The lower link of a cleanroom robot's arm swings 76 degrees either way on a hollow shaft and houses a 15 mm toothed belt under a 2 mm lid; 20 are made a year. From the shaft's 54 mm end face, which has six M4 threads on a 43 mm circle and takes a 32 mm bearing from above, the elbow's post stands 181 mm out and 4.5 mm up on a 40 mm foot with three M4 threads on a 30 mm circle, and two belt rollers stand at the same height on 20 mm feet, 98 mm out and 21.2 mm either side, and each swings about an M4 thread 1.5 mm farther out to tighten the belt; the shoulder's belt wheel is 82 mm across, a column ends 3.5 mm below the face, and the next link passes 39.5 mm above it. The link passes on 12 N m from the shaft and a belt pull of 302 N, and two 3 mm air hoses are tied down under the belt. An M6 set screw plugs a threaded hole in the side wall.

Belt, rollers and hoses need a closed, light box, so I mill a tray from solid 6061 and anodise it. It is 36 mm high, or 38 with its lid, which leaves 2 mm over the column and 3 mm under the next link.

The outline tapers from 93 mm at the shoulder to 73 mm at the elbow. With 3 mm walls, 2.5 mm stays free round the 82 mm wheel. Six bosses along the walls take the lid's screws.

The floor is 6 mm thick. A recess 1.5 mm deep centres it on the shaft; of the 4.5 mm left there, the countersinks take 2.5. Six screws share the torque: 12 / 0.0215 / 6 = 93 N each. A 32.5 mm hole lets the bearing through.

Screws for post and rollers come from below, with flush heads. Between the rollers, a pocket 3 mm deep sinks the hoses' tie below the belt.

The model, in FreeCAD:

```python
"""The arm's lower link. z = 0 is its underside, 1.5 mm below the shaft's end face; the elbow lies on the x axis."""

import math
import FreeCAD as App
import Part
from FreeCAD import Vector

ARM_SHAFT_HEAD = 54
SHAFT_BEARING = (20, 32, 7)
LINK, SHOULDER_D, ELBOW_D, LINK_WALL, LID_T = 181, 93, 73, 3, 2
UPPER_Z, UPPER_H, UPPER_FLOOR, TIE_POCKET = 780, 38, 6, 3
ARM_SHAFT_TOP = UPPER_Z + 1.5
UPPER_IDLER = (98, 21.2)
IDLER_THROW = 1.5
CLEAR = {2: 2.4, 2.5: 2.9, 3: 3.4, 4: 4.5, 5: 5.5, 6: 6.6, 8: 9}
UP = Vector(0, 0, 1)
DOWN = Vector(0, 0, -1)
FRONT = Vector(0, -1, 0)
BOTH = (-1, 1)


def ring(circle, count, x=0, z=0):
    angles = [2 * math.pi * k / count for k in range(count)]
    return [Vector(x + circle / 2 * math.cos(a), circle / 2 * math.sin(a), z) for a in angles]


def disc(d, z0, z1):
    return Part.makeCylinder(d / 2, z1 - z0, Vector(0, 0, z0))


def pad(w, d, r, z0, z1, at=(0, 0)):
    """A plate or pocket with round corners."""
    box = Part.makeBox(w, d, z1 - z0, Vector(at[0] - w / 2, at[1] - d / 2, z0))
    return box.makeFillet(r, [e for e in box.Edges if e.BoundBox.ZLength > (z1 - z0) / 2])


def drill(place, out, d, depth):
    """A hole from a place on a face; out points out of the face."""
    return Part.makeCylinder(d / 2, depth, place, -out)


def countersink(place, out, m, depth):
    head = Part.makeCone(1.12 * m, m / 2, 0.62 * m, place, -out)
    return drill(place, out, CLEAR[m], depth).fuse(head)


def link_outline(root_d, inset=0):
    """Seen from above: the root joint at the origin, the far joint on the x axis."""
    r1, r2 = root_d / 2 - inset, ELBOW_D / 2 - inset
    cos = (r1 - r2) / LINK
    sin = math.sqrt(1 - cos * cos)
    a, b = Vector(r1 * cos, r1 * sin, 0), Vector(r1 * cos, -r1 * sin, 0)
    c, d = Vector(LINK + r2 * cos, -r2 * sin, 0), Vector(LINK + r2 * cos, r2 * sin, 0)
    edges = [
        Part.Arc(a, Vector(-r1, 0, 0), b).toShape(),
        Part.LineSegment(b, c).toShape(),
        Part.Arc(c, Vector(LINK + r2, 0, 0), d).toShape(),
        Part.LineSegment(d, a).toShape(),
    ]
    return Part.Face(Part.Wire(edges))


def lid_holes(root_d, z):
    return [Vector(x, s * ((root_d + (ELBOW_D - root_d) * x / LINK) / 2 - 4), z) for x in (25, 85, 145) for s in BOTH]


def link_tray(root_d, height, floor):
    """A link milled hollow from above, with bosses for its lid's screws."""
    top = height - LID_T
    tray = link_outline(root_d).extrude(Vector(0, 0, top))
    room = link_outline(root_d, LINK_WALL).translated(Vector(0, 0, floor)).extrude(Vector(0, 0, top))
    bosses = []
    for p in lid_holes(root_d, floor):
        boss = Part.makeCylinder(3.5, top, p)
        boss.rotate(p, UP, 90 if p.y > 0 else -90)  # keeps the seam inside the wall
        bosses.append(boss)
    room = room.cut(bosses)
    corners = [e for e in room.Edges if e.BoundBox.ZLength > 1 and 15 < e.CenterOfMass.x < LINK - 15]
    room = room.makeFillet(4.5, corners)
    return tray.cut(room).cut([drill(p, UP, 2.5, 8) for p in lid_holes(root_d, top)])


link = link_tray(SHOULDER_D, UPPER_H, UPPER_FLOOR)
link = link.cut(disc(ARM_SHAFT_HEAD, 0, ARM_SHAFT_TOP - UPPER_Z))
link = link.cut(disc(SHAFT_BEARING[1] + 0.5, 0, UPPER_FLOOR))  # the bearing passes here into the shaft's end

plug_angle = math.degrees(math.asin((SHOULDER_D - ELBOW_D) / 2 / LINK))
link_plug = drill(Vector(55, -SHOULDER_D / 2, 10), FRONT, 6, LINK_WALL)
link_plug.rotate(Vector(0, 0, 0), UP, plug_angle)
link = link.cut(link_plug)

link = link.cut(pad(30, 21, 4.5, UPPER_FLOOR - TIE_POCKET, UPPER_FLOOR, (UPPER_IDLER[0], 0)))  # sinks the tie that holds the hoses under the belt

arm_holes = ring(43, 6, 0, UPPER_FLOOR)
joint_holes = ring(30, 3, LINK)
# The screws of the link's two idlers, which set the belt's tension and the next joint's zero.
idler_screws = [Vector(UPPER_IDLER[0] + IDLER_THROW, s * UPPER_IDLER[1], 0) for s in BOTH]
screws = [countersink(p, UP, 4, UPPER_FLOOR) for p in arm_holes]
screws += [countersink(p, DOWN, 4, UPPER_FLOOR) for p in joint_holes + idler_screws]
link = link.cut(screws)

result = link.removeSplitter()
Part.show(result)
```
